- This is the middle body of a servo motor: it holds the stator, joins two end shields and sheds heat to still air at 40 °C.
- z = 0 is the front joint face; the rear joint face is at z = 205.
- Front shield: 132 mm seat, 6.3 mm deep. Rear shield: 126.9 mm spigot, 7 mm long, with an O-ring in a groove midway along it. Both joints must be splash-tight.
- Stator: 126.2 to 126.31 mm diameter, from z = 14 to 164. It must not turn under 56 N m, even at 120 °C.
- Four 6 mm tie rods on a 165 mm circle, on the diagonals, 4 kN each.
- A 4 mm dowel at each end, at x 38, y −61.5, entering 6 mm.
- Power connector on top: x 30, z 192, M3 screws on a 20 mm square, 16 mm lead opening.
- Rating plate on the −x side: 2 mm rivets 64 mm apart, centred at z 41, y 33.
- Within 150 mm square. 3,000 a year.

Four rods run the full length, so a constant section pays: an extrusion brings their corner channels with it and saves four drillings 205 mm deep. The profile is 138 mm square in 6063-T6, with 4.5 mm walls round the channels.

The bore is extruded at 124.4 mm and turned to 126 H7 only as far as z = 164. What remains is a 0.8 mm shoulder that stops the stator. The wall at the flats is 6 mm.

Aluminium outgrows the steel pack, so the pack is shrunk in, 0.16 to 0.31 mm tight. If heat leaves 0.02 mm, the wall still presses at about 1 MPa. Over 126 × 150 mm with friction 0.1 that holds about 350 N m.

At the front a 6 mm spigot with an O-ring groove enters the shield, which makes the part 211 mm long. At the rear a 127 mm seat takes the other spigot. The connector stands 30 mm off centre, where the wall is thick enough for blind M3 holes.

The model, in OpenSCAD:

```openscad
/* Housing. */

$fn = 96;
TURNED_FN = 240;
eps = 0.01;

BODY = 138;
BODY_R = 15;
HOUSING_AT = 59;
REAR_SHIELD_AT = 264;
SPIGOT_PLAY = 0.1;
SOCKET_THREAD_D = 3;
PITCH = 0.5;
CORD_GROOVE_W = 2.2;
CORD_GROOVE_DEPTH = 1.2;
DOWEL_D = 4;
DOWEL_DEPTH = 7;
DOWEL_PLACE = [38, -61.5];
FRONT_SEAT_D = 132;
FRONT_SPIGOT_L = 6;
HOUSING_L = REAR_SHIELD_AT - HOUSING_AT;
EXTRUDED_BORE = 124.4;
CHANNEL_WALL = 4.5;
CHANNEL_FROM = 44;
CHANNEL_FILLET = 2;
REAR_SEAT_D = 127;
REAR_SPIGOT_L = 7;
STATOR_D = 126;
STACK_AT = 73;
STACK_L = 150;
STACK_END = STACK_AT + STACK_L;
PLATE_AT = 100;
PLATE_HEIGHT = 33;
RIVET_PITCH = 64;
RIVET_D = 2;
POWER_X = 30;
POWER_AT = 251;
SOCKET_PITCH = 20;
LEAD_OPENING = 16;
LEAD_DEPTH = 24;
CHAMFER = 0.6;

HOUSING_SPIGOT_R = (FRONT_SEAT_D - SPIGOT_PLAY) / 2;
SOCKET_THREAD_DEPTH = 6.2;
RIVET_DEPTH = 6;


// A half section (r, z) to revolve.
module turned(points) {
    rotate_extrude($fn = TURNED_FN) polygon(points);
}

module cord_groove(seat_d, middle) {
    root = seat_d / 2 - CORD_GROOVE_DEPTH;
    start = middle - CORD_GROOVE_W / 2;
    end = middle + CORD_GROOVE_W / 2;
    turned([[root, start], [seat_d / 2 + 1, start], [seat_d / 2 + 1, end], [root, end]]);
}

// What a 140 degree drill, and a tap after it, take away below z = 0.
module drilled(d, depth, thread = 0, thread_depth = 0) {
    tip = d / 2 / tan(70);
    wall = thread > 0
        ? [[thread / 2, eps], [thread / 2, -thread_depth], [d / 2, -thread_depth]]
        : [[d / 2, eps]];
    rotate_extrude()
        polygon(concat([[0, eps]], wall, [[d / 2, -depth], [0, -depth - tip]]));
}

function tap_drill(d) = round(10 * (d - PITCH + 0.04)) / 10;

function drill_depth(thread_depth) = thread_depth + 2 * PITCH;

module tapped(d, thread_depth) {
    drilled(tap_drill(d), drill_depth(thread_depth), d, thread_depth);
}

module rounded_square(size, r) {
    offset(r = r) square(size - 2 * r, center = true);
}

module channels() {
    offset(r = CHANNEL_FILLET) offset(delta = -CHANNEL_FILLET)
        difference() {
            rounded_square(BODY - 2 * CHANNEL_WALL, BODY_R - CHANNEL_WALL);
            circle(STATOR_D / 2 + CHANNEL_WALL, $fn = TURNED_FN);
            square([2 * CHANNEL_FROM, BODY], center = true);
            square([BODY, 2 * CHANNEL_FROM], center = true);
        }
}

// The extrusion: a channel in each corner takes a tie rod.
module housing_profile() {
    difference() {
        rounded_square(BODY, BODY_R);
        circle(EXTRUDED_BORE / 2, $fn = TURNED_FN);
        channels();
    }
}

// What is turned away around the front spigot.
module front_spigot() {
    below = 2;
    turned([
        [HOUSING_SPIGOT_R - CHAMFER - below, -FRONT_SPIGOT_L - below],
        [HOUSING_SPIGOT_R, -FRONT_SPIGOT_L + CHAMFER],
        [HOUSING_SPIGOT_R, 0],
        [BODY, 0],
        [BODY, -FRONT_SPIGOT_L - below]
    ]);
}

module housing_bore() {
    below = 2;
    turned([
        [0, -FRONT_SPIGOT_L - below],
        [STATOR_D / 2 + CHAMFER + below, -FRONT_SPIGOT_L - below],
        [STATOR_D / 2, -FRONT_SPIGOT_L + CHAMFER],
        [STATOR_D / 2, STACK_END - HOUSING_AT],
        [0, STACK_END - HOUSING_AT]
    ]);
}

module rear_seat(face) {
    above = 1;
    turned([
        [0, face - REAR_SPIGOT_L - 0.3],
        [REAR_SEAT_D / 2, face - REAR_SPIGOT_L - 0.3],
        [REAR_SEAT_D / 2, face - CHAMFER],
        [REAR_SEAT_D / 2 + CHAMFER + above, face + above],
        [0, face + above]
    ]);
}

module housing() {
    difference() {
        translate([0, 0, -FRONT_SPIGOT_L])
            linear_extrude(HOUSING_L + FRONT_SPIGOT_L) housing_profile();

        front_spigot();
        cord_groove(FRONT_SEAT_D, -FRONT_SPIGOT_L / 2);
        housing_bore();
        rear_seat(HOUSING_L);

        // Lead opening and socket screws
        translate([POWER_X, BODY / 2, POWER_AT - HOUSING_AT]) rotate([90, 0, 180]) {
            translate([0, 0, -LEAD_DEPTH]) cylinder(h = LEAD_DEPTH + eps, d = LEAD_OPENING);
            for (i = [-1, 1], j = [-1, 1])
                translate([i * SOCKET_PITCH / 2, j * SOCKET_PITCH / 2, 0])
                    tapped(SOCKET_THREAD_D, SOCKET_THREAD_DEPTH);
        }

        // Dowels, one in each end
        translate(DOWEL_PLACE) {
            rotate([180, 0, 0]) drilled(DOWEL_D, DOWEL_DEPTH);
            translate([0, 0, HOUSING_L]) drilled(DOWEL_D, DOWEL_DEPTH);
        }

        // Rivets of the plate
        translate([-BODY / 2, 0, PLATE_AT - HOUSING_AT]) rotate([0, -90, 0])
            for (x = [-RIVET_PITCH / 2, RIVET_PITCH / 2])
                translate([x, PLATE_HEIGHT, 0]) drilled(RIVET_D, RIVET_DEPTH);
    }
}

housing();
```
